The lower end of a telescopic shaft's outer tube needs a stop face and a floor for the ball-spline nuts inside it. Measured up from the tube's end: the tube is 25 mm outside, two nuts of 21 mm diameter fill it from 0 to 52 mm, and a grease nipple with a 4.5 mm head stands on it at 26 mm. A 10 mm splined shaft runs out through the end. When the shaft closes, a polyurethane buffer, 32 mm across, comes up against this part at no more than 0.25 m/s. When it is fully drawn out with the brakes released, about 100 N hangs on the nuts. The part turns with the shaft; 40 are wanted each year.

Both loads are light and the part is round, so it is turned from 6061 and anodised.

A 3 mm lip closes the tube's end. Its 12 mm hole lets the 10 mm shaft pass and still backs the 21 mm nuts. The buffer's push goes through the lip straight into the tube's end, so the bond doesn't feel it. When the shaft hangs, the nuts' own bonds and keys hold it. If these let go, the nuts push the lip down, and the collar's bond holds over π × 25 × 23 = 1,800 mm²: 100 N makes less than 0.1 MPa.

The outside is 34 mm. With a 1 mm chamfer this leaves a flat of 32 mm, as wide as the buffer. The sleeve reaches 23 mm up the tube and stops just under the nipple's head, which begins at 23.7. Its bore of 25.1 mm leaves room for the adhesive, with a chamfer as lead-in.

CAD program (CadQuery, mm):

```python
"""Collar."""

import cadquery as cq

LEAD = 0.5  # lead-in chamfers
GLUE = 0.1  # added to the bore's diameter: a bond line of 0.05
SHAFT_D = 25
COLLAR_D, COLLAR_L, COLLAR_LIP = 34, 26, 3

# Half sections, as (r, z) rising in z
COLLAR_OUT = [(COLLAR_D / 2 - 1, -COLLAR_LIP), (COLLAR_D / 2, 1 - COLLAR_LIP), (COLLAR_D / 2, COLLAR_L - COLLAR_LIP - 2), (COLLAR_D / 2 - 2, COLLAR_L - COLLAR_LIP)]
COLLAR_IN = [(6, -COLLAR_LIP), (6, 0), ((SHAFT_D + GLUE) / 2, 0), ((SHAFT_D + GLUE) / 2, COLLAR_L - COLLAR_LIP - LEAD), ((SHAFT_D + GLUE) / 2 + LEAD, COLLAR_L - COLLAR_LIP)]

collar = (
    cq.Workplane("XZ")
    .polyline(COLLAR_OUT + COLLAR_IN[::-1])
    .close()
    .revolve(360, (0, 0, 0), (0, 1, 0))
)

result = collar
```
